This part holds a drone's battery between two circuit boards. The user slides the cell in from the tail by hand. Datum: floor under the rotors' middle, tail to +x, mm.

- Cell: 42 x 20 x 8, from x −20.5, underside z 18.7. A 3 thick foam pad on its front end is squeezed to 2.1; the door pushes the cell forward with 4 N.
- In front of the pad, two belly ribs at y ±3.6 end at x −23.7 and can take a hard push, up to about z 22.
- Flight board above: underside z 30.8, front edge x −19.5, 20 wide there; rear shoulders at x 24, from y ±6 to ±11. Three 1.2 screws go up through the tray and board into the drone's frame, which carries both, at (−16.5, ±7.5), (23, 0).
- Light board below: top z 14.7, 0.8 thick, 1.2 screws at (−6.7, 0), (9.5, 0), locating holes 1.3 across at (−7.2, ±5.5).

LEDs shine past it into a translucent belly, so it must shade little. 50,000 a year.

It must hold a cell on every side but the rear, yet block little light, so I make an open cage of unpigmented polypropylene with 0.7 mm straps, injection moulded.

Two rails run beside the cell with 0.35 mm of play each side. Two straps cross above it and two below. Seen from above, roof and floor straps never overlap, so the two mould halves meet between them and the tunnel needs no slide.

The front stop is 0.9 mm thick and 12 mm wide. It ends 0.2 mm before the belly's ribs. About 0.5 N swings its lower edge that far, because the 0.7 mm roof it hangs from bends, so under the door's 4 N it leans on the ribs. They carry about half of that push and the roof the rest; they take over if the cell hits it hard. At the rear the mouth flares, so the cell finds its way in. A tongue from the rear strap keeps the cell from tipping up.

Three hollow posts carry the flight board, with the screw heads sunk inside them out of the cell's way. Small lips locate the board's edges. Below, two bosses take the light board's screws and two 1.2 mm pegs locate it.

The model, in build123d:

```python
"""Battery tray."""

from functools import cache
from math import radians, tan
from build123d import *

WALL = 0.7
STOUT = 0.9  # ribs and lips that carry a load
DRAFT = 1
FINE_DRAFT = 0.5
GAP = 0.1
FAR = 90  # reach of trimming bodies
PILOT_D = 1.1
SHORT_PILOT_D = 0.95
SHORT_CLEAR_D = 1.4
SHORT_WELL_D = 2.6
SHORT_BOSS_D = 2.6
SHORT_SEAT_T = 0.6
CELL_X = -20.5
CELL_Z = 18.7
CELL_W = 20
CELL_T = 8
TRAY_Y, TRAY_ROOF, RAIL_H, RAIL_UP = CELL_W / 2 + 0.35, CELL_Z + CELL_T + 0.7, 2.2, 1.6
TRAY_FOOT, TRAY_TOP = CELL_Z - WALL, TRAY_ROOF + WALL
RAIL_Z = TRAY_FOOT + RAIL_H
PAD_T = 3
PAD_SQUEEZE = 0.9
STOP_X, STOP_Y = CELL_X - PAD_T + PAD_SQUEEZE, 6
ROOF_STRAPS, FLOOR_STRAPS = [(-18.7, -14.3), (20.8, 25.2)], [(-9, -4.6), (7.4, 11.6)]
TONGUE_X, TONGUE_Y = 14, 3  # holds the cell's end down
MOUTH_L = 2
MOUTH_FLARE = 0.35
BOARD_T = 0.8
BOARD_Z = 30.8
BOARD = [(-19.5, -10, 1.5), (-5, -10, 1), (-4, -11, 1), (24, -11, 1.5), (24, -6, 1), (33, -6, 1)]  # x, y, corner radius; its wings carry LEDs that shine down the belly's sides
BOARD_SCREWS = [(-16.5, -7.5), (-16.5, 7.5), (23, 0)]
LIGHT_Z = 13.9
LIGHT_SCREWS = [(-6.7, 0), (9.5, 0)]
LIGHT_PEGS, PEG_D = [(-7.2, -5.5), (-7.2, 5.5)], 1.2
BOARD_TOP, LIGHT_TOP = BOARD_Z + BOARD_T, LIGHT_Z + BOARD_T


def slope(angle):
    return tan(radians(angle))


def outline(corners, grow=0):
    """A polygon of (u, v) or (u, v, radius) corners, grown all round."""
    with BuildSketch() as sketch:
        with BuildLine():
            Polyline([c[:2] for c in corners], close=True)
        make_face()
        for u, v, radius in (c for c in corners if len(c) > 2 and c[2]):
            fillet(sketch.vertices().sort_by_distance((u, v, 0))[0], radius)
        if grow:
            offset(amount=grow, kind=Kind.INTERSECTION)
    face = sketch.face()
    return face if face.normal_at().Z > 0 else -face


def both_sides(corners):
    """The corners of the left side, followed by their mirror images."""
    return corners + [(c[0], -c[1], *c[2:]) for c in reversed(corners)]


def rectangle(x0, x1, y0, y1, radius=0):
    return [(x0, y0, radius), (x1, y0, radius), (x1, y1, radius), (x0, y1, radius)]


def drafted(face, z0, z1, angle=0):
    """The face at z0, closing in by the angle on its way up or down to z1."""
    way = (0, 0, 1 if z1 > z0 else -1)
    with BuildPart() as body:
        extrude(Pos(0, 0, z0) * face, amount=abs(z1 - z0), dir=way)
        if angle:
            draft(body.faces().sort_by(Axis.Z)[1:-1], Plane((0, 0, z0), z_dir=way), angle)
    return body.part


def brick(x0, x1, y0, y1, z0, z1, angle=0, radius=0):
    return drafted(outline(rectangle(x0, x1, y0, y1, radius)), z0, z1, angle)


def across(corners, y0=-FAR, y1=FAR, grow=0):
    """A side view (x, z) extruded from y0 to y1."""
    side = Plane.XZ.offset(-y0) * outline(corners, grow)
    with BuildPart() as body:
        extrude(side, amount=y1 - y0, dir=(0, 1, 0))
    return body.part


def along(corners, x0=-FAR, x1=FAR):
    """A front view (y, z) extruded from x0 to x1."""
    front = Plane.YZ.offset(x0) * outline(corners)
    with BuildPart() as body:
        extrude(front, amount=x1 - x0, dir=(1, 0, 0))
    return body.part


def turned(corners):
    """A half section (r, z) revolved about z."""
    half = Plane.XZ * outline(corners)
    with BuildPart() as body:
        revolve(half, Axis.Z)
    return body.part


def post(x, y, d, z0, z1, angle=0):
    """A round boss or hole, d across at z0 and closing in by the angle toward z1."""
    end = d / 2 - abs(z1 - z0) * slope(angle)
    return Pos(x, y, 0) * turned([(0, z0), (d / 2, z0), (end, z1), (0, z1)])


def pilot(x, y, z0, z1, angle=0, d=PILOT_D):
    """The hole for a screw that enters at z0 and points up, with its lead-in."""
    r = d / 2
    return Pos(x, y, 0) * turned([(0, z0), (r + 0.2, z0), (r, z0 + 0.3), (r - (z1 - z0) * slope(angle), z1), (0, z1)])


def roof_arch(x0, x1, room=False):
    """A strap of the tray's roof with its two posts, solid; or the room under it."""
    y, top, lean = TRAY_Y + WALL * (not room), TRAY_TOP - WALL * room, 0.1
    with BuildPart() as arch:
        add(across([(x0 - 0.4, RAIL_Z), (x1 + 0.4, RAIL_Z), (x1, TRAY_TOP), (x0, TRAY_TOP)], grow=0.5 * room))
        add(along([(-y, RAIL_Z), (y, RAIL_Z), (y - lean, top), (lean - y, top)]), mode=Mode.INTERSECT)
    return arch.part


@cache
def make_battery_tray():
    (x0, x1), (x2, x3) = ROOF_STRAPS
    front, rear, outside, board_y = x0 - 0.4, x3 + 0.4, TRAY_Y + WALL, -BOARD[0][1]
    with BuildPart() as tray:
        # The right half: rail, the rib across the rear strap, and the lips that locate the flight board
        add(brick(front, rear, TRAY_Y, outside, TRAY_FOOT, RAIL_Z))
        add(brick(x1, x2, TRAY_Y, outside, RAIL_Z, RAIL_Z + RAIL_UP, FINE_DRAFT))
        x = BOARD_SCREWS[2][0]
        add(along([(0, TRAY_TOP), (board_y, TRAY_TOP), (0, TRAY_TOP + 1.5)], x - WALL / 2, x + WALL / 2))
        add(brick(x0 + 1, x1 - 1, board_y + GAP, board_y + GAP + STOUT, TRAY_TOP, BOARD_TOP - GAP, DRAFT))
        add(brick(BOARD[0][0] - GAP - STOUT, BOARD[0][0] - GAP, 3, 5, TRAY_TOP, BOARD_TOP - GAP, DRAFT))
        add(brick(BOARD[3][0] + GAP, BOARD[3][0] + GAP + STOUT, 7.2, 9.2, TRAY_TOP, BOARD_TOP - GAP, DRAFT))
        mirror(about=Plane.XZ)
        add([roof_arch(*strap) - roof_arch(*strap, True) for strap in ROOF_STRAPS])
        for start, end in FLOOR_STRAPS:
            add(across([(start, TRAY_FOOT), (end, TRAY_FOOT), (end, CELL_Z - 0.4), (end - 0.7, CELL_Z), (start, CELL_Z)], -TRAY_Y, TRAY_Y))
        add(brick(TONGUE_X, x2 + 1, -TONGUE_Y, TONGUE_Y, TRAY_ROOF, TRAY_TOP))
        add(brick(STOP_X - STOUT, x0 + 1, -STOP_Y, STOP_Y, TRAY_ROOF, TRAY_TOP))
        add(brick(STOP_X - STOUT, STOP_X, -STOP_Y, STOP_Y, TRAY_ROOF, CELL_Z + 0.5, FINE_DRAFT))

        # The mouth flares
        flare = [(rear - MOUTH_L, TRAY_Y - 0.15), (rear + GAP, TRAY_Y + MOUTH_FLARE)]
        add(drafted(outline(both_sides([(x, -y) for x, y in flare])), TRAY_FOOT, TRAY_ROOF, FINE_DRAFT), mode=Mode.SUBTRACT)
        add(across([(x3 - 0.7, TRAY_ROOF), (rear, TRAY_ROOF), (rear, TRAY_TOP - 0.1)], GAP - TRAY_Y, TRAY_Y - GAP), mode=Mode.SUBTRACT)
        for x, y in BOARD_SCREWS:
            add(post(x, y, SHORT_WELL_D + 2 * WALL + GAP, TRAY_TOP - 0.2, BOARD_Z, FINE_DRAFT))
            add([post(x, y, SHORT_WELL_D, TRAY_ROOF, BOARD_Z - SHORT_SEAT_T), post(x, y, SHORT_CLEAR_D, TRAY_ROOF, BOARD_Z)], mode=Mode.SUBTRACT)
        for x, y in LIGHT_SCREWS:
            add(post(x, y, SHORT_BOSS_D, LIGHT_TOP, TRAY_FOOT, -DRAFT))
            add(pilot(x, y, LIGHT_TOP, CELL_Z - WALL, FINE_DRAFT, SHORT_PILOT_D), mode=Mode.SUBTRACT)
        for x, y in LIGHT_PEGS:
            add([post(x, y, PEG_D + 0.6, LIGHT_TOP, TRAY_FOOT, -DRAFT), Pos(x, y) * turned(
                [(0, LIGHT_TOP), (PEG_D / 2, LIGHT_TOP), (PEG_D / 2, LIGHT_Z), (PEG_D / 2 - 0.25, LIGHT_Z - 0.5), (0, LIGHT_Z - 0.5)])])
    return tray.part


result = make_battery_tray()
```
